At the end of each drone arm a housing carries two motors, one above and one below, and their controllers. Its inside must stay dry. 360 a year. Datum: its centre, x outward along the arm, z up.
- Arm collar: seats at x = -95 with a 55.9 mm pilot, 10 mm long, and an O-ring; four M5 screws on a 72 mm circle, at 45° to the vertical.
- Motor plates, with gaskets: seat at z = ±48; M5 at x = ±88, y = ±37. A 3 mm pin at (-85.5, 20) in both faces keeps them from going on the wrong way round.
- Controllers, with gaskets: seat at y = ±44; M4 at x = ±68, z = ±30. Their plugs reach in through a field of 110 × 54 mm.
- Room: to x = 110.
- Load: 535 N of lift at the centre, carried by the collar.

All the thick places run straight from top to bottom, so the body is a slice of its own extruded 6063 profile, 190 × 88 mm and 96 mm long. A slice weighs about 0.7 kg, where a solid block would weigh 4.3 kg before milling.

The walls are 2.5 mm. The arm end is 13 mm, because the collar's screws pull there: 535 N × 95 mm = 51 N·m, about 0.5 kN a screw. Posts in the corners take the motor plates' screws, and ribs on the long sides the controllers'. All threads are blind, so no screw hole leads water past a gasket.

Milling adds a 114 × 58 mm window on each side and the 56 mm bore for the collar, with a lead-in for its O-ring. The strips of wall above and below the windows are thin, so the controllers need a soft gasket.

The model, in build123d:

```python
"""Pod body."""

import math
from build123d import *

LEAD_IN = 0.5
BLEND = 6.5
POD_L, POD_W, POD_H, POD_WALL, POD_END, POD_POST, POD_CORNER = 190, 88, 96, 2.5, 13, 13, 8
POD_SCREWS = [(x, y) for x in (-88, 88) for y in (-37, 37)]
POD_WINDOW = (114, 58)
DOWEL_AT = (-85.5, 20)
DOWEL_D = 3
DOWEL_IN = 6.5
COLLAR_PILOT = 56
COLLAR_PCD = 72
SIDE_THREAD_L, END_THREAD_L = 8.2, 8  # blind, so that no screw hole passes a seal
ESC_SCREWS = [(x, y) for x in (-68, 68) for y in (-30, 30)]
PITCH = {3: 0.5, 4: 0.7, 5: 0.8, 6: 1, 16: 1, 24: 1.5}
THREAD_L = 12
DOWN = (Align.CENTER, Align.CENTER, Align.MAX)
X = Vector(1, 0, 0)
Z = Vector(0, 0, 1)


def sin(degrees):
    return math.sin(math.radians(degrees))


def cos(degrees):
    return math.cos(math.radians(degrees))


def polar(r, degrees):
    return r * cos(degrees), r * sin(degrees)


def facing(point, way):
    """A place at point whose z axis looks along way."""
    return Plane(origin=point, z_dir=way).location


def bore(places, d, depth):
    """Holes down the z axis of each place."""
    with Locations(*places):
        Cylinder(d / 2, depth, align=DOWN, mode=Mode.SUBTRACT)


def tap(places, d, depth):
    """Blind tapped holes: the thread at its major diameter, and the core hole beyond it."""
    bore(places, d, depth)
    bore(places, d - PITCH[d], depth + 2 * PITCH[d])


COLLAR_HOLES = [facing((-POD_L / 2, *polar(COLLAR_PCD / 2, 45 + 90 * k)), -X) for k in range(4)]
POD_POSTS = [facing((x, y, s * POD_H / 2), s * Z) for x, y in POD_SCREWS for s in (-1, 1)]
POD_SIDES = [Pos(0, POD_W / 2, 0) * Rot(-90, 0, 0), Pos(0, -POD_W / 2, 0) * Rot(90, 0, 0)]
DOWELS = [facing((*DOWEL_AT, s * POD_H / 2), s * Z) for s in (-1, 1)]


def pod_section():
    """The extruded profile: thin walls, a thick end for the collar, and posts that take the screws."""
    with BuildSketch() as section:
        RectangleRounded(POD_L, POD_W, POD_CORNER)
        with BuildSketch(mode=Mode.PRIVATE) as room:
            with Locations(((POD_END - POD_WALL) / 2, 0)):
                Rectangle(POD_L - POD_END - POD_WALL, POD_W - 2 * POD_WALL)
            with GridLocations(POD_L, POD_W, 2, 2):
                Rectangle(2 * POD_POST, 2 * POD_POST, mode=Mode.SUBTRACT)
            with GridLocations(2 * ESC_SCREWS[-1][0], POD_W, 2, 2):
                Rectangle(9, 22, mode=Mode.SUBTRACT)
            fillet(room.vertices(), 2)
        add(room.sketch, mode=Mode.SUBTRACT)
    return section.sketch


with BuildPart() as pod:
    extrude(pod_section(), amount=POD_H / 2, both=True)
    with BuildSketch(Plane.XZ):  # the controllers' capacitors and leads pass here
        RectangleRounded(*POD_WINDOW, BLEND)
    extrude(amount=POD_W / 2, both=True, mode=Mode.SUBTRACT)
    mouth = facing((-POD_L / 2, 0, 0), -X)
    bore([mouth], COLLAR_PILOT, POD_END)
    with Locations(mouth):
        Cone(COLLAR_PILOT / 2, COLLAR_PILOT / 2 + LEAD_IN, LEAD_IN, align=DOWN, mode=Mode.SUBTRACT)
    tap(COLLAR_HOLES, 5, END_THREAD_L)
    tap([side * Pos(x, y) for side in POD_SIDES for x, y in ESC_SCREWS], 4, SIDE_THREAD_L)
    tap(POD_POSTS, 5, THREAD_L)
    bore(DOWELS, DOWEL_D, DOWEL_IN)

result = pod.part
```
